We need 1,500 bottom covers a year for a mini servo that must survive immersion to IP67. Take z from the servo's flat base, in mm.

The case body above is 29.5×14 with 1.3 corners. Its seam is at z 2.8, with a recess 27.6×12.1 and 0.7 deep, and a 0.5 cord O-ring round the joint. Four M1.6 pan-head screws at 25.1×9.6 come up from below and clamp the whole case, about 310 N each. Their heads are 3.2 across and 1.3 high, bear at z 2, and mustn't stand below the base. Each has a 1.6×0.5 O-ring.

Inside, the motor's rim ends at z 3.9 and its solder tags at z 2.7, 2.5 either side of the centreline; wires hang to z 1.9. At one end a rubber grommet, 5.8 wide, reaches down to z 3.2 just inside the wall. An insulating film, 17.8×9.8×0.2, lies under the wiring.

Clamping force, two kinds of seal and room for wiring meet in a plate 2.8 high. I mill it from 6061-T6, underside first, then the lip and tray.

Four corner reliefs, 2 deep, put the screw heads 0.7 above the base plane. A lip 0.7 high locates the cover with 0.02 of play each side and thickens the metal round the screws to 1.5.

Each screw hole is 1.7, opening to a 2.4 gland for its O-ring. The gland is 0.55 deep at the wall and ends in a drill-point cone, which keeps metal between it and the case seal above. A 0.2 radius strengthens the root of the lip for the same reason.

The tray is 18.4×10.4 with a narrower arm to each end, cut down to a 0.8 floor. It clears tags and wires and takes the film with 0.3 all round. It keeps 0.8 of wall to the reliefs. At the end, the lip drops to z 3.2 over a width of 6.8, to clear the grommet.

CAD program (CadQuery, mm):

```python
"""Bottom cover."""

import cadquery as cq

LENGTH = 29.5
WIDTH = 14
CORNER_R = 1.3
BASE_SEAM = 2.8
SEAM_CHAMFER = 0.1
SKIRT = 0.35
GLAND_W = 0.6
PILOT_H, PILOT_R, PILOT_PLAY = 0.7, 0.8, 0.02
WALL = SKIRT + GLAND_W
LIP_TOP = BASE_SEAM + PILOT_H
SCREW_INSET = 2.2
SCREW_PITCH = (LENGTH - 2 * SCREW_INSET, WIDTH - 2 * SCREW_INSET)
SCREW_HOLE = 1.7
SCREW_GLAND_D, SCREW_GLAND_H, SCREW_GLAND_CONE = 2.4, 0.55, 118  # its floor is the drill's point, which leaves metal under the case seal
CABLE_BAY_W = 6.8
RELIEF_X, RELIEF_Y, RELIEF_H, RELIEF_R, RELIEF_BLEND = 10, 2.6, 2, 1.6, 0.8
BASE_CHAMFER = 0.3
LIP_ROOT_R = 0.2  # where the lip stands over the screws' glands
TRAY, TRAY_ARM, TRAY_R, TRAY_FLOOR = (18.4, 10.4), (24.6, 3.6), 1.6, 0.8
LEAD_Z = 4.6
GROMMET_BARB = (5.8, 2.8)


def level(z):
    return cq.Workplane("XY", origin=(0, 0, z))


def rounded_block(z, length, width, height, radius):
    return level(z).rect(length, width).extrude(height).edges("|Z").fillet(radius)


def outline(z, height, inset=0, radius=CORNER_R):
    """The case in plan, drawn in by inset, with its top edge broken."""
    block = rounded_block(z, LENGTH - 2 * inset, WIDTH - 2 * inset, height, radius)
    return block.faces(">Z").edges().chamfer(SEAM_CHAMFER)


def screw_plane(z):
    """Faces down, so that holes run up into the cover."""
    return cq.Workplane(cq.Plane((0, 0, z), (1, 0, 0), (0, 0, -1)))


# What the four corner reliefs leave of the base.
foot = (
    level(0)
    .rect(2 * RELIEF_X, WIDTH)
    .extrude(RELIEF_H)
    .union(level(0).rect(LENGTH, 2 * RELIEF_Y).extrude(RELIEF_H))
    .edges("|Z and (>X or <X or >Y or <Y)")
    .fillet(RELIEF_BLEND)
    .edges("|Z")
    .edges(
        cq.selectors.BoxSelector(
            (-RELIEF_X - 0.1, -RELIEF_Y - 0.1, 0),
            (RELIEF_X + 0.1, RELIEF_Y + 0.1, RELIEF_H),
        )
    )
    .fillet(RELIEF_R)
    .faces("<Z")
    .edges()
    .chamfer(BASE_CHAMFER)
)
body = outline(RELIEF_H, BASE_SEAM - RELIEF_H)
lip = outline(BASE_SEAM, PILOT_H, WALL + PILOT_PLAY, PILOT_R)
tray = rounded_block(TRAY_FLOOR, *TRAY, LIP_TOP, TRAY_R).union(
    rounded_block(TRAY_FLOOR, *TRAY_ARM, LIP_TOP, TRAY_R)
)
# room for the grommet's barb
cable_bay = cq.Workplane("XY", origin=(-LENGTH / 2, 0, LEAD_Z - GROMMET_BARB[1] / 2)).box(
    LENGTH / 2, CABLE_BAY_W, PILOT_H, centered=(False, True, False)
)

lip_x, lip_y = LENGTH / 2 - WALL, WIDTH / 2 - WALL
cover = (
    foot.union(body)
    .union(lip)
    .edges(
        cq.selectors.BoxSelector(
            (-lip_x - 0.1, -lip_y - 0.1, BASE_SEAM - 0.05),
            (lip_x + 0.1, lip_y + 0.1, BASE_SEAM + 0.05),
            boundingbox=True,
        )
    )
    .fillet(LIP_ROOT_R)
    .cut(tray)
    .cut(cable_bay)
)
cover = (
    cover.copyWorkplane(screw_plane(RELIEF_H))
    .rarray(*SCREW_PITCH, 2, 2)
    .hole(SCREW_GLAND_D, SCREW_GLAND_H)
)
cover = (
    cover.copyWorkplane(screw_plane(RELIEF_H + SCREW_GLAND_H))
    .rarray(*SCREW_PITCH, 2, 2)
    .cskHole(SCREW_HOLE, SCREW_GLAND_D, SCREW_GLAND_CONE, LIP_TOP)
)

result = cover
```
